The service end of a pressure vessel needs a seat for its removable bulkhead. Measure forward from the face on which the bulkhead lies. The vessel is an aluminium tube, 135 mm outside and 125 mm inside, that ends at 16 mm and is joined gas-tight. The bulkhead is 160 mm across, has eight 5.5 mm holes on a 138 mm circle starting at 22.5 degrees, and enters with a 124.7 mm spigot, 12 mm long. The spigot carries an O-ring of 3 mm cord in a groove 120.2 mm across, centred 7 mm in. Gas pressure is 4 bar, and 7 bar when the relief valve opens. One vessel is built for each of 24 machines a year.

At 7 bar the bulkhead is pushed off with 0.7 x π/4 x 125² = 8.6 kN, or 1.1 kN for each of eight M5 screws. The tube's 5 mm wall can't hold those threads, so a thick ring is welded to its end. Like the tube it is aluminium, 6061-T6, turned from thick tube to save boring out a solid disc.

The ring is 158 mm across and 22 mm long. Its 125 mm bore runs 16 mm deep, so the O-ring seals on turned metal well short of the joint with the tube, and is squeezed 0.6 mm. A 1 mm bevel leads it in. A 6 mm socket of 135.3 mm takes the tube's end.

The threads are 10.5 mm deep and blind. They leave 4 mm of metal toward the bore, so no gas can leak along a screw. The outer front edge is rounded to 8 mm.

CAD program (OpenSCAD, mm):

```openscad
// Rear flange.

$fn = 96;

PITCH = 0.8;  // M5, ISO 261 coarse
LEAD_IN = 0.5;
BODY_D = 135;
BODY_WALL = 5;
BODY_BORE = BODY_D - 2 * BODY_WALL;
FLANGE_L = 22;
FLANGE_D = 158;
FLANGE_SOCKET = 6;
FLANGE_ROUND = 8;
FLANGE_PCD = 138;
BULKHEAD_ANGLES = [for (k = [0:7]) 22.5 + 45 * k];

eps = 0.01;

// The half section of the flange: x is the radius, y the height.
module section() {
    floor_z = FLANGE_L - FLANGE_SOCKET;
    bore_r = BODY_BORE / 2;
    flange_r = FLANGE_D / 2;
    socket_r = (BODY_D + 0.3) / 2;

    polygon(concat(
        [
            [bore_r, 1],
            [bore_r + 1, 0],
            [flange_r - LEAD_IN, 0],
            [flange_r, LEAD_IN]
        ],
        [for (i = [0:24])
            let (a = 90 * i / 24)
            [flange_r - FLANGE_ROUND + FLANGE_ROUND * cos(a),
             FLANGE_L - FLANGE_ROUND + FLANGE_ROUND * sin(a)]
        ],
        [
            [socket_r + LEAD_IN, FLANGE_L],
            [socket_r, FLANGE_L - LEAD_IN],
            [socket_r, floor_z],
            [bore_r, floor_z]
        ]
    ));
}

// Blind tapped hole up from z = 0, drilled two pitches deeper than the thread.
module tapped(size, pitch, depth) {
    translate([0, 0, -eps]) {
        cylinder(d = size, h = depth + eps);
        cylinder(d = size - pitch, h = depth + 2 * pitch + eps);
    }
}

difference() {
    rotate_extrude($fn = 360) section();

    for (a = BULKHEAD_ANGLES)
        rotate([0, 0, a])
            translate([FLANGE_PCD / 2, 0, 0])
                tapped(5, PITCH, 10.5);
}
```
